We need 200,000 covers a year for a pocket quadcopter; each closes the body from above, works the power switch and shows four lamps. Taking the ground under the body's centre as datum, y to the rear, it sits at z 22 on a frame whose walls stand 13.2 mm out at the middle, about 10 at the nose, whose front face is at y -31.9, and 12 at the tail, with ledges at y -13 that reach in to 10.2 mm from the middle and whose undersides are at z 16.2, and two 1.4 x 5 mm screws come up from below at (±5.5, 24), their heads under a floor of the frame that lies from z 20.55 to 21.5. The switch's plunger tops out at (0, 12.2), z 22.4, needs 1.5 N and moves 0.2 mm; the lamps lie at y 3.5, 1.5 mm apart; a barometer at (-5.6, 0), top at z 21.8, needs a 3 mm foam pad pressed on it by 1 mm, and everything must stay below z 34 and within 36 mm of the centre fore and aft.

A separate button would be one more part to mould and fit, so the button is a tongue of the cover itself, freed by a keyhole slot. Its pin stands 7.2 mm from the root and 0.25 mm above the plunger. Pressing through gap and travel bends it 0.45 mm: 2,200 x 3.6 x 0.95³ / (4 x 7.2³) = 4.5 N/mm gives 2 N, plus 1.5 N for the switch. That is 3.5 N over the pin; a thumb on the button's middle, 5.6 mm from the root, needs 2 x 7.2³ / (5.6² x (3 x 7.2 - 5.6)) = 1.5 times as much, about 5.3 N, which is still an easy press.

The wall is 0.95 mm ABS, injection moulded. Two hooks catch under the ledges with 0.55 mm barbs. The mould's steel reaches the barbs through two side windows, which saves slides. At the tail, two bosses take the screws from below, so no head shows on the cover.

A short tube ends at z 23.8 and presses the foam from 3 to 2 mm; the adhesive stays on the tube, away from the sensor's vent. Four tabs centre the cover between the frame's walls, and an apron closes the nose.

CAD program (CadQuery, mm):

```python
"""Top cover."""

import math
import cadquery as cq

WALL = 0.95  # cover and frame
SMALL_WALL = 1.05
DRAFT = 1.0
PLAY = 0.1  # a side, between mouldings
SEAM = 16.2
RIM = 22.0
NOSE, TAIL = -33.2, 31.6
STATIONS = [(-34, 9.4, 23.2, 0.5), (-27, 11.2, 25.3, 0.8), (-20, 12.4, 26.7, 1.0), (-11, 13.1, 27.8, 1.2),
            (0, 13.4, 28.4, 1.3), (12, 13.2, 28.5, 1.3), (22, 12.6, 28.1, 1.3), (33, 11.4, 26.8, 1.3)]
OVERHANG = 0.15  # of the cover over the frame, at the seam
SHOULDER_X, SHOULDER_R, FACET, RIM_LAND = 9.3, 2.5, 38, 0.5
TAIL_CURVE = [(15, 18), (12.3, 27.6), (9.5, 30.3), (5, 31.3)]
TAIL_LEAN, TAIL_R, NOSE_R = 30, 2.2, 0.6
APRON_W, APRON_T, APRON_BOTTOM = 19.2, 1.15, 15.2
BUTTON_Y, BUTTON_R, BUTTON_NECK, BUTTON_ROOT = 10.6, 2.6, 3.6, 5.0
BUTTON_SLOT = 1.1  # wide enough for a sound blade of mould steel
PIN_Y, PIN_D, PIN_GAP = 12.2, 1.6, 0.25  # under the button; the gap outlasts the scatter of cover, frame, board and switch
DOT_Y, DOT_D, DOT_PITCH, DOTS = 3.5, 0.7, 1.5, 4
WINDOW_X, WINDOW_Y, WINDOW_W, WINDOW_L, WINDOW_SKEW = 9.9, -13.0, 1.4, 3.4, 1.0
HOOK_W, HOOK_BARB, HOOK_TIP = 2.0, 0.55, 1.6  # under each side window
COVER_SCREWS, COVER_BOSS_Z, COVER_BOSS_L = [(-5.5, 24.0), (5.5, 24.0)], RIM - 0.5, 4.9
PILOT_D = 1.1
CLEAR_D = 1.6
BOSS_D = 3.2
PIVOT_X = 17.8
BOARD_T = 0.6
BOARD_Z = 20.2
BOARD_TOP = BOARD_Z + BOARD_T
SWITCH_SIZE = (3.0, 2.5, 1.2)
PLUNGER_H = 0.4
BAROMETER_AT, BAROMETER_SIZE, FOAM_SIZE = (-5.6, 0.0), (2.0, 2.5, 1.0), (4.5, 4.5, 3.0)
FOAM_SQUEEZE, FOAM_BOSS_D = 1.0, 3.8  # between the barometer and the cover; FOAM_Z lets the free foam sink half of it into each
FOAM_Z = BOARD_TOP + BAROMETER_SIZE[2] - FOAM_SQUEEZE / 2
FOAM_BOSS_Z = FOAM_Z + FOAM_SIZE[2] - FOAM_SQUEEZE / 2


def tan(angle):
    return math.tan(math.radians(angle))


def level(z):
    return cq.Workplane("XY", origin=(0, 0, z))


def block(x, y, z, width, length, height, draft):
    """A rectangular block from z, up or down, that is wider towards the top."""
    grow = 2 * height * tan(draft)
    return (
        cq.Workplane("XY", origin=(x, y, z))
        .rect(width, length)
        .workplane(offset=height)
        .rect(width + grow, length + grow)
        .loft(ruled=True)
    )


def peg(x, y, z, diameter, height=7):
    """A round boss that hangs from the cover down to z."""
    radius = diameter / 2
    return cq.Workplane(obj=cq.Solid.makeCone(radius, radius + height * tan(DRAFT), height, cq.Vector(x, y, z)))


def plan(z, inset):
    """The body's outline from above, longer than the body."""
    left = [(half - inset, y) for y, half, *_ in STATIONS]
    right = [(-x, y) for x, y in reversed(left)]
    return level(z).spline(left).lineTo(*right[0]).spline(right[1:], includeCurrent=True).close()


def crown_section(y, half, top, drop, inset):
    radius = (SHOULDER_X**2 + drop**2) / (2 * drop)
    foot = half + RIM_LAND * tan(FACET) - inset / math.cos(math.radians(FACET))
    low, high = foot + 5 * tan(FACET), foot - 8 * tan(FACET)
    section = (
        cq.Sketch()
        .polygon([(-low, RIM - 5), (low, RIM - 5), (high, RIM + 8), (-high, RIM + 8), (-low, RIM - 5)])
        .push([(0, top - radius)])
        .circle(radius - inset, mode="i")
        .reset()
        .vertices(">Y")
        .fillet(SHOULDER_R - inset)
        .reset()
    )
    return section.faces().val().outerWire().moved(cq.Plane.named("XZ", (0, y, 0)).location)


def canopy(inset):
    """The top cover as a solid: a shallow crown, a facet along each side and a raked tail."""
    solid = cq.Workplane(obj=cq.Solid.makeLoft([crown_section(*station, inset) for station in STATIONS]))
    curve = [(x * (1 - inset / 14), y + tan(TAIL_LEAN) - 1.2 * inset) for x, y in [*TAIL_CURVE, (0, TAIL)]]
    nose = NOSE + inset * APRON_T / WALL
    outline = (
        level(RIM - 1)
        .spline(curve + [(-x, y) for x, y in curve[-2::-1]])
        .lineTo(-curve[0][0], nose - 1)
        .lineTo(curve[0][0], nose - 1)
        .close()
    )
    raked = cq.Solid.extrudeLinear(outline.val(), [], cq.Vector(0, -12 * tan(TAIL_LEAN), 12))
    behind_nose = cq.Workplane("XZ", origin=(0, nose, RIM)).rect(40, 40).extrude(-80)
    solid = solid.intersect(cq.Workplane(obj=raked)).intersect(behind_nose)
    # The crown is blended into the tail and the nose
    for end, radius in ((">Y", TAIL_R), ("<Y", NOSE_R)):
        if radius > inset:
            solid = solid.faces(end).edges("not <Z").fillet(radius - inset)
    return solid.intersect(plan(RIM, inset).extrude(10))


def hook_face(z):
    """The x of a cover hook's outer face at that height."""
    return WINDOW_X + (RIM + 4 - z) * tan(DRAFT)


def hook_windows():
    """The two side windows of the cover, carried down to the barbs that are moulded through them."""
    w, half, skew = WINDOW_W - 0.3, WINDOW_L / 2 - 0.15, WINDOW_SKEW / 2
    slope = 2 * skew / w

    def outline(grow):
        x0, x1 = -grow, w + grow
        y0, y1 = skew - slope * x0, skew - slope * x1
        reach = half + grow * math.hypot(1, slope)
        return [(x0, y0 - reach), (x1, y1 - reach), (x1, y1 + reach), (x0, y0 + reach)]

    return (
        cq.Workplane("XY", origin=(hook_face(SEAM - PLAY), WINDOW_Y, SEAM - PLAY))
        .polyline(outline(0))
        .close()
        .workplane(offset=13)
        .polyline(outline(13 * tan(DRAFT)))
        .close()
        .loft(ruled=True)
        .mirror("YZ", union=True)
    )


def keyhole(grow):
    return (
        level(RIM)
        .moveTo(0, BUTTON_Y)
        .circle(BUTTON_R + grow)
        .extrude(8)
        .union(
            level(RIM)
            .moveTo(0, (BUTTON_Y + BUTTON_ROOT) / 2)
            .rect(BUTTON_NECK + 2 * grow, BUTTON_Y - BUTTON_ROOT)
            .extrude(8)
        )
    )


def make_top_cover():
    pin_tip = BOARD_TOP + SWITCH_SIZE[2] + PLUNGER_H + PIN_GAP
    # Two snap hooks that catch under the frame's ledges
    barb, tip, root = SEAM - PLAY, SEAM - PLAY - HOOK_TIP, RIM + 7
    inside = (
        cq.Workplane("XZ", origin=(0, WINDOW_Y, 0))
        .polyline([(hook_face(root) + 0.3, root), (hook_face(root) - WALL, root), (hook_face(tip) - WALL, tip), (hook_face(tip) - 0.2, tip),
                   (hook_face(barb) + HOOK_BARB, barb - 0.4), (hook_face(barb) + HOOK_BARB, barb + 0.3)])
        .close()
        .extrude(HOOK_W, both=True)
        .intersect(block(WINDOW_X, WINDOW_Y, tip, 4 * WINDOW_W, HOOK_W, root - tip, DRAFT / 2))
        .mirror("YZ", union=True)
    )
    # Screw bosses, and the pin that presses the switch
    for x, y in COVER_SCREWS:
        inside = inside.union(peg(x, y, COVER_BOSS_Z, BOSS_D))
    inside = inside.union(peg(0, PIN_Y, pin_tip, PIN_D))
    # A tube carries the barometer's foam, so that no adhesive comes near the sensor's vent
    bore = FOAM_BOSS_D / 2 - SMALL_WALL
    foam_bore = cq.Solid.makeCone(bore, bore - 0.1, 7, cq.Vector(*BAROMETER_AT, FOAM_BOSS_Z))
    inside = inside.union(peg(*BAROMETER_AT, FOAM_BOSS_Z, FOAM_BOSS_D).cut(cq.Workplane(obj=foam_bore)))
    # Four tabs that centre the cover between the frame's walls
    for y, half, *_ in STATIONS[4:6]:
        x = half - OVERHANG - WALL - 2 * PLAY - 0.7
        for side in (-1, 1):
            inside = inside.union(block(side * x, y, RIM - 1, 1.4, WALL, 5, DRAFT / 2))
    below = level(0).rect(2 * PIVOT_X, 2 * TAIL).extrude(RIM)
    inside = inside.intersect(canopy(WALL / 2).union(below))

    cover = canopy(0).cut(canopy(WALL)).union(inside)
    # Nose apron, with a bevel along its lower edge
    apron = block(0, NOSE + APRON_T / 2, RIM, APRON_W, APRON_T, APRON_BOTTOM - RIM, DRAFT * 0.7)
    bevel_y = NOSE + (RIM - APRON_BOTTOM) * tan(DRAFT * 0.7) + 0.35
    bevel_w = 0.35 + 0.8 * tan(DRAFT * 0.7)
    bevel = (
        cq.Workplane("YZ")
        .polyline([(bevel_y + bevel_w, APRON_BOTTOM - 0.8), (bevel_y - 2 * bevel_w, APRON_BOTTOM + 1.6),
                   (bevel_y - 2 * bevel_w, APRON_BOTTOM - 0.8)])
        .close()
        .extrude(APRON_W, both=True)
    )
    cover = cover.union(apron.cut(bevel)).cut(hook_windows())
    # The slot that frees the button's tongue, and the holes of the four lamps
    cover = cover.cut(keyhole(BUTTON_SLOT).cut(keyhole(0)))
    cover = cover.cut(
        cq.Workplane("XY", origin=(0, DOT_Y, RIM)).rarray(DOT_PITCH, 1, DOTS, 1).circle(DOT_D / 2).extrude(8)
    )
    # The screws enter from below
    underside = cq.Workplane(cq.Plane(origin=(0, 0, COVER_BOSS_Z), xDir=(-1, 0, 0), normal=(0, 0, -1)))
    return (
        cover.copyWorkplane(underside)
        .pushPoints([(-x, y) for x, y in COVER_SCREWS])
        .cskHole(PILOT_D, CLEAR_D - 0.2, 82, depth=COVER_BOSS_L)
    )


result = make_top_cover()
```
